Design the side wall of a small robot arm's square base. The base is a box with electronics inside, and the arm turns on its lid. Heights are from the base's foot, and sideways sizes from the arm's vertical axis. The wall stands on the floor plate at 8 mm and carries the lid at 111 mm. It fits between the front and rear walls, which are 170 mm apart, and its outer face is flush with the floor's edge at 95 mm. Floor and lid each have two countersunk M4 holes, 55 mm either side of the middle and 90 mm from the axis.

Technicians must reach the boards, a belt and the base's holding screws through this wall. A thin cover plate, 178 × 107 mm, closes the way in; its M3 holes are 78 mm either side of the middle, 15 mm up. The arm's drive can twist the lid with 23 N m. Two go into each base, 40 a year.

Access and stiffness pull against each other here, so the wall becomes a frame round a large opening, with room left for the threads. It is milled from 10 mm 6061 plate, 170 × 103 mm, and painted.

The opening is 140 × 71 mm with 8 mm corners. The bars above and below it are 16 mm high, because the blind M4 holes from floor and lid run about 12 mm deep into them. The uprights are 15 mm wide, and each has a through M3 thread below it for the cover plate.

The twist of 23 N m, shared by four walls at 90 mm, is 64 N along each wall, or 32 N an upright. Over 71 mm that bends an upright with 32 × 71 / 2 = 1,140 N mm. Its section modulus is 10 × 15² / 6 = 375 mm³, so the stress is 3 MPa, even without help from the cover plate.

CAD program (OpenSCAD, mm):

```openscad
// Base wall.

$fn = 96;
eps = 0.01;

M4_PITCH = 0.7;
M4_TAP_DRILL = 3.3;

BASE_HALF = 95;
BASE_FLOOR = 8;
BASE_WALL = 10;
BASE_SEAT = 111;
BASE_H = 119;
BASE_INSIDE = BASE_HALF - BASE_WALL;

BASE_SCREW_M = 4;
BASE_SCREW_LENGTH = 16;
BASE_SCREW_X = 55;

HATCH = [70, 24, 95];  // a plate on each side closes a hatch to the boards, the belt of J1 and the base's screws
HATCH_R = 8;
NAME_PLATE_SCREW_M = 3;
NAME_PLATE_SCREW_X = 78;
NAME_PLATE_SCREW_Z = 15;


// A blind M4 thread up from the origin, for a screw that passes grip of metal before it.
module thread(grip) {
    depth = ceil(BASE_SCREW_LENGTH - grip + 1.5 * M4_PITCH);
    translate([0, 0, -eps]) {
        cylinder(d = BASE_SCREW_M, h = depth + eps);
        cylinder(d = M4_TAP_DRILL, h = depth + 3 * M4_PITCH + eps);
    }
}


module wall_plate(half) {
    difference() {
        translate([-half, BASE_INSIDE, BASE_FLOOR])
            cube([2 * half, BASE_WALL, BASE_SEAT - BASE_FLOOR]);
        for (x = [-BASE_SCREW_X, BASE_SCREW_X]) {
            translate([x, BASE_HALF - BASE_WALL / 2, BASE_FLOOR])
                thread(BASE_FLOOR);
            translate([x, BASE_HALF - BASE_WALL / 2, BASE_SEAT])
                mirror([0, 0, 1])
                    thread(BASE_H - BASE_SEAT);
        }
    }
}


// The hatch and the name plate's tapped holes, across X and Z.
module wall_openings() {
    translate([-HATCH[0], HATCH[1]])
        offset(r = HATCH_R)
            offset(delta = -HATCH_R)
                square([2 * HATCH[0], HATCH[2] - HATCH[1]]);
    for (x = [-NAME_PLATE_SCREW_X, NAME_PLATE_SCREW_X])
        translate([x, NAME_PLATE_SCREW_Z])
            circle(d = NAME_PLATE_SCREW_M);
}


difference() {
    wall_plate(BASE_INSIDE);
    translate([0, BASE_HALF + eps, 0])
        rotate([90, 0, 0])
            linear_extrude(BASE_WALL + 2 * eps)
                wall_openings();
}
```
